Pilots bolt a 30 g action camera to this mount on a drone's deck, and in a crash it takes 50 N from the front at the bolt. The camera's two fingers, about 3 mm thick with ends of 7.5 mm radius, take an M5 bolt crosswise with a nut 8 mm across flats. With the datum on the deck below the bolt, x rearward, M2 screws stand at (-4.2, ±12) and (5.8, 0), the last also clamping a metal standoff under the deck, so its pull must not relax. Ahead of the mount a second camera tilts, and its 3.6 mm wide lead outlet swings back to x -7.0, with a 1.4 mm lead running down through the deck; 1,000 a year.

A rigid mount would pass a crash on to the camera, so this one is moulded in TPU and gives way.

Three fingers, 3 mm thick at the foot with 3.2 mm gaps, take the camera's two. The bolt sits 10.3 mm above the deck, and shallow grooves in the foot give the camera's rounded fingers 7.8 mm to swing in. With parallel faces the gaps, 13 mm deep, would cling to the mould, so each finger face has 1° of draft. This thins the fingers to about 2.5 mm at the tips and opens the gaps to about 3.7 mm; the bolt draws the soft fingers in again. At 50 N the mount tips about its rear edge with 515 N·mm; the front screws, 12.7 mm away, take 20 N each.

One outer finger is 2.2 mm thicker and holds the nut in a pocket 3.6 mm deep. The pocket is 7.8 mm across flats, so it grips the nut, and opens to 8.2 mm at its mouth.

TPU creeps, so the rear screw's hole is 2.6 mm and grips a 2.8 mm steel sleeve that carries the clamping force. A 2.2 mm way above it passes the hex key; the screw's head, 3.5 mm across, bends the soft middle finger aside on its way in. A groove 5.6 mm wide in the front of the 3.3 mm foot keeps the lead free.

CAD program (CadQuery, mm):

```python
"""Accessory mount."""

import math

import cadquery as cq

M2_CLEAR = 2.2
SOFT_FIT = 0.2
LIMITER_D = 2.8  # the steel sleeve that takes the rear screw's pull
CENTRE_X = 27.5
MOUNT_X, MOUNT_T, MOUNT_FRONT, MOUNT_REAR, MOUNT_EAR_D = -33.3, 3.3, 8.2, 4.5, 5.4
EYE_H, EYE_D, EYE_HOLE, EYE_FOOT = 10.3, 11.8, 5.2, 3
FINGER_T, FINGER_GAP, NUT_BOSS, POCKET_MOUTH = 3, 3.2, 2.2, 8.3
M5_NUT_AF, POCKET_DEPTH, POCKET_LEAD = 8, 3.7, 0.5  # the pocket grips an ISO 4032 M5 nut by most of its height
KEY_WAY_D = 2.2  # for the hex key of the rear screw
FINGER_SWING = 7.8  # room between the fingers for the camera's own, which end in R7.5
DRAFT = 1  # on each finger face; the fingers' thickness, their gaps and the pocket's depth are given at the foot
MOUNT_HOLES = [(-37.5, -12), (-37.5, 12)]
LEAD_BAY_X, LEAD_BAY_Y = MOUNT_X - EYE_D / 2, 2.8  # way for the camera lead through the plate and the foot of the mount
FINGERS_HALF = 1.5 * FINGER_T + FINGER_GAP


def finger_outline():
    def eye(angle):
        a = math.radians(angle)
        return EYE_D / 2 * math.cos(a), EYE_H + EYE_D / 2 * math.sin(a)

    return (
        cq.Workplane("XZ", origin=(0, 2 * FINGERS_HALF, 0))
        .moveTo(-EYE_D / 2, EYE_H)
        .lineTo(-EYE_D / 2, MOUNT_T)
        .lineTo(EYE_FOOT, MOUNT_T)
        .lineTo(*eye(-25))
        .threePointArc(eye(77.5), (-EYE_D / 2, EYE_H))
        .close()
    )


def drafted_finger(start, thickness):
    """One finger, thinner toward its tip, so that it leaves the mould."""
    return (
        cq.Workplane("XY", origin=(0, start + thickness / 2, MOUNT_T))
        .rect(2 * EYE_D, thickness)
        .extrude(2 * EYE_H, taper=DRAFT)
        .intersect(finger_outline().extrude(4 * FINGERS_HALF))
    )


def bolt_way():
    """The M5 bolt's hole through the fingers, and the nut's pocket with its lead-in."""
    face, grip = FINGERS_HALF + NUT_BOSS, M5_NUT_AF - SOFT_FIT
    flat_to_corner = 1 / math.cos(math.pi / 6)
    pocket = (
        cq.Workplane("XZ", origin=(0, -face, EYE_H))
        .polygon(6, POCKET_MOUTH * flat_to_corner)
        .workplane(offset=-POCKET_LEAD)
        .polygon(6, grip * flat_to_corner)
        .workplane(offset=POCKET_LEAD - POCKET_DEPTH)
        .polygon(6, grip * flat_to_corner)
        .loft(ruled=True)
    )
    bolt = cq.Workplane("XZ", origin=(0, face, EYE_H)).circle(EYE_HOLE / 2).extrude(2 * face)
    return bolt.union(pocket)


half = FINGERS_HALF
ears = [(x - MOUNT_X, y) for x, y in MOUNT_HOLES]
rear_screw = (-CENTRE_X - MOUNT_X, 0)

lead_bay = (
    cq.Workplane("XY")
    .center(LEAD_BAY_X - MOUNT_X - MOUNT_FRONT / 2, 0)
    .rect(MOUNT_FRONT, 2 * LEAD_BAY_Y)
    .extrude(MOUNT_T)
    .edges("|Z")
    .fillet(1)
)
mount = (
    cq.Workplane("XY")
    .center((MOUNT_REAR - MOUNT_FRONT) / 2, 0)
    .rect(MOUNT_FRONT + MOUNT_REAR, 2 * (half + NUT_BOSS))
    .extrude(MOUNT_T)
    .edges("|Z")
    .fillet(1.5)
    .union(
        cq.Workplane("XY")
        .center(ears[0][0], 0)
        .slot2D(ears[1][1] - ears[0][1] + MOUNT_EAR_D, MOUNT_EAR_D, 90)
        .extrude(MOUNT_T)
    )
    .union(
        cq.Workplane("XY")
        .center(rear_screw[0] / 2, 0)
        .slot2D(rear_screw[0] + MOUNT_EAR_D, MOUNT_EAR_D)
        .extrude(MOUNT_T)
    )
    .cut(lead_bay)
)
for side in (-1, 1):
    mount = mount.cut(
        cq.Workplane("XZ", origin=(0, side * (FINGER_T + FINGER_GAP) / 2, EYE_H)).cylinder(FINGER_GAP, FINGER_SWING)
    )
for start, thickness in ((-half - NUT_BOSS, FINGER_T + NUT_BOSS), (-FINGER_T / 2, FINGER_T), (half - FINGER_T, FINGER_T)):
    mount = mount.union(drafted_finger(start, thickness))
mount = (
    mount.cut(bolt_way())
    .cut(cq.Workplane("XY").pushPoints(ears).circle(M2_CLEAR / 2).extrude(MOUNT_T))
    .cut(cq.Workplane("XY").center(*rear_screw).circle((LIMITER_D - SOFT_FIT) / 2).extrude(MOUNT_T))
    # the screw's head bends the soft finger aside on its way in
    .cut(cq.Workplane("XY").center(*rear_screw).circle(KEY_WAY_D / 2).extrude(2 * EYE_H))
)

result = mount
```
